The yoke of a pan-tilt camera head ends in two cheeks, one each side of the camera ball. This part closes the lower half of a cheek, and the same part must fit both.

Origin: where pan and tilt axes cross; x outward along the tilt axis, z up.

- Yoke arm: 8 mm thick, from x = 46 to 54, 100 mm wide, with a round lower end of 50 mm radius about the tilt axis. M3 threads in its outer face at y = ±26, z = −28.
- Covers above: 78 mm radius about the pan axis, ending at z = 11. The joint should look continuous.
- The ball's flat side turns at x = 44.5.
- Inside, one cheek holds a belt pulley whose hub, 30 mm across, reaches x = 71.5. The other holds a loop of 4 mm cable, 30 mm in radius, at x = 65.5.
- Hand knocks, splashes, up to 40 °C.
- 120 a year.

The outside has to continue a cylinder of 78 mm radius and close below it, so I make it part of a ball of the same radius. Folded sheet can't take that double curve, and 120 a year won't pay for a mould. Powder-printed PA12, filled and painted, needs no tool.

The wall is 2.5 mm. That leaves 75.5 mm radius inside, where the cable loop reaches 74 mm and the pulley's hub 73 mm.

An inner wall at x = 46 to 48.5 closes the cheek toward the ball, 1.5 mm from its flat side. It is cut out round the arm with 0.4 mm of play. The upper edge ends at z = 10.4 and leaves an even 0.6 mm joint.

Splashes can get in at that joint, so the cap has a drain. Its inside reaches down to z = −57.9 but the cut-out round the arm only to z = −50.4, so without a drain water would stand up to 7.5 mm deep, about 1 ml. An upright 4 mm hole through the skin at x = 50, y = 0 lets it out. The inside is lowest at x = 48.5, against the inner wall, and the hole cuts 0.5 mm into that wall so that no lip holds water back. The arm stands right above the hole and shields the inside from splashes from below.

Two 10 mm bosses stand on the arm's outer face, so the screws clamp solid plastic and not the skin. Their heads sink into 6.4 mm holes from outside. The shape is symmetric fore and aft, so half a turn fits it to the other cheek.

CAD program (CadQuery, mm):

```python
"""Cheek cap."""

import math

import cadquery as cq

TILT_Z = -118
CLEAR = {3: 3.4, 4: 4.5, 5: 5.5, 6: 6.6, 8: 9, 10: 11, 12: 13.5, 16: 17}
YOKE_R = 78
YOKE_WALL = 2.5
YOKE_GAP = 46
YOKE_SEAM = -107
YOKE_ARM_T = 8
YOKE_ARM_R = 50
YOKE_ARM_X = YOKE_GAP + YOKE_ARM_T
CAP_SCREW = (26, -28)


def cheek_skin(radius, inner_x):
    top = YOKE_SEAM - TILT_Z - 0.6
    mid = radius * math.sqrt(0.5)
    skin = (
        cq.Workplane("XZ")
        .moveTo(0, -radius)
        .threePointArc((-mid, -mid), (-radius, 0))
        .lineTo(-radius, top)
        .lineTo(0, top)
        .close()
        .revolve(360, (0, 0), (0, 1))
    )
    side = cq.Workplane("YZ", origin=(inner_x, 0, 0)).rect(4 * radius, 4 * radius).extrude(radius)
    return skin.intersect(side)


screws = cq.Workplane("YZ", origin=(YOKE_ARM_X, 0, 0))
places = [(y * CAP_SCREW[0], CAP_SCREW[1]) for y in (-1, 1)]

# the arm passes through the inner wall
arm = (
    cq.Workplane("YZ")
    .center(0, 25)
    .slot2D(50 + 2 * YOKE_ARM_R + 0.8, 2 * YOKE_ARM_R + 0.8, 90)
    .extrude(YOKE_ARM_X)
)
room = (
    cheek_skin(YOKE_R - YOKE_WALL, YOKE_GAP + YOKE_WALL)
    .union(arm)
    .cut(screws.pushPoints(places).circle(5).extrude(25))
)

# drains the lowest point; it cuts into the inner wall, so that no lip holds water
drain = (
    cq.Workplane("XY", origin=(YOKE_GAP + YOKE_WALL + 1.5, 0, -YOKE_ARM_R))
    .circle(4 / 2)
    .extrude(-15)
)

cap = (
    cheek_skin(YOKE_R, YOKE_GAP)
    .cut(room)
    .cut(screws.pushPoints(places).circle(CLEAR[3] / 2).extrude(25))
    .cut(screws.workplane(offset=6).pushPoints(places).circle(6.4 / 2).extrude(20))
    .cut(drain)
)

result = cap
```
